The face of a toy robot has two wobbling eyes. Each has a loose dark grey disc, 10 mm across and 0.5 mm thick, under a clear polystyrene dome. This part closes the dome from behind and fixes the eye to the face.

- Face: a 3 mm plate with 3.8 mm holes, each with a raised ring 5.6 mm across. The two eyes sit 24 mm apart.
- Dome: 16 mm outside, 14.2 mm inside, with a flat rim 0.9 mm wide.
- The dome must be centred and closed for good, since the loose disc is a small part.
- The disc must show up clearly and move freely.
- A pupil must be able to pull the whole eye out of the plate with no more than 50 N, and press it in again.
- Indoor use by children aged eight and over; 40,000 a year.

The dome is polystyrene, so the base is too: like materials weld by ultrasound, with no glue near the loose disc. White sets off the dark disc.

A 16 mm disc, 1.2 mm thick, matches the dome's outside. On it a 0.5 mm step, 14.0 mm across, centres the 14.2 mm bore with 0.1 mm all round. A small pointed ridge runs round the middle of the rim's seat at 15.1 mm diameter. It melts first and makes the seam.

Behind, a 3.84 mm peg, 2.8 mm long, grips the 3.8 mm hole and draws at about 40 N. A collar 5.4 mm wide and 1.5 mm high lands on the plate's raised ring and holds the disc off the face, which leaves room for a fingernail under the edge.

The mould parts at the dome's seat and is fed at the disc's rim.

The part in FreeCAD (millimetres):

```python
"""Eye base. The dome's seat is z = 0."""

import math

import FreeCAD as App
import Part
from FreeCAD import Vector

PLATE = 3
HOLE = 3.8
GRIP = 0.04  # interference
PEG = HOLE + GRIP
PEG_NOSE = 0.6  # length of its tapered tip
PEG_LENGTH = PLATE - 0.2
LEAD_IN = 0.3
EYE = 16
EYE_BASE = 1.2
EYE_COLLAR = (5.4, 1.5)
EYE_STEP = 0.5  # centres the dome
WELD_RIDGE = 0.3  # melts into the dome's rim
DOME_WALL = 0.9
DOME_BORE = EYE - 2 * DOME_WALL
RUNNING_PLAY = 0.2


def revolve(points):
    """Turn a closed XZ profile, given as (x, z) points, about Z."""
    outline = [Vector(x, 0, z) for x, z in points]
    face = Part.Face(Part.makePolygon(outline + outline[:1]))
    return face.revolve(Vector(0, 0, 0), Vector(0, 0, 1), 360)


def peg(sunk=0):
    """The peg along Z, its root at z = 0. What is sunk would lengthen it; here that is 0."""
    length = PEG_LENGTH + sunk
    return revolve([(0, 0), (PEG / 2, 0), (PEG / 2, length - PEG_NOSE), (PEG / 2 - LEAD_IN, length), (0, length)])


down = Vector(0, 0, -1)
base = Part.makeCylinder(EYE / 2, EYE_BASE, Vector(0, 0, 0), down)
step = Part.makeCylinder((DOME_BORE - RUNNING_PLAY) / 2, EYE_STEP)

rim = (EYE - DOME_WALL) / 2
ridge = revolve([
    (rim - WELD_RIDGE / 2, 0),
    (rim + WELD_RIDGE / 2, 0),
    (rim, WELD_RIDGE * math.sin(math.radians(60))),
])

collar = Part.makeCylinder(EYE_COLLAR[0] / 2, EYE_COLLAR[1], Vector(0, 0, -EYE_BASE), down)

eye_peg = peg()
eye_peg.Placement = App.Placement(Vector(0, 0, -EYE_BASE - EYE_COLLAR[1]), App.Rotation(Vector(1, 0, 0), 180))

result = base.multiFuse([step, ridge, collar, eye_peg]).removeSplitter()
Part.show(result)
```
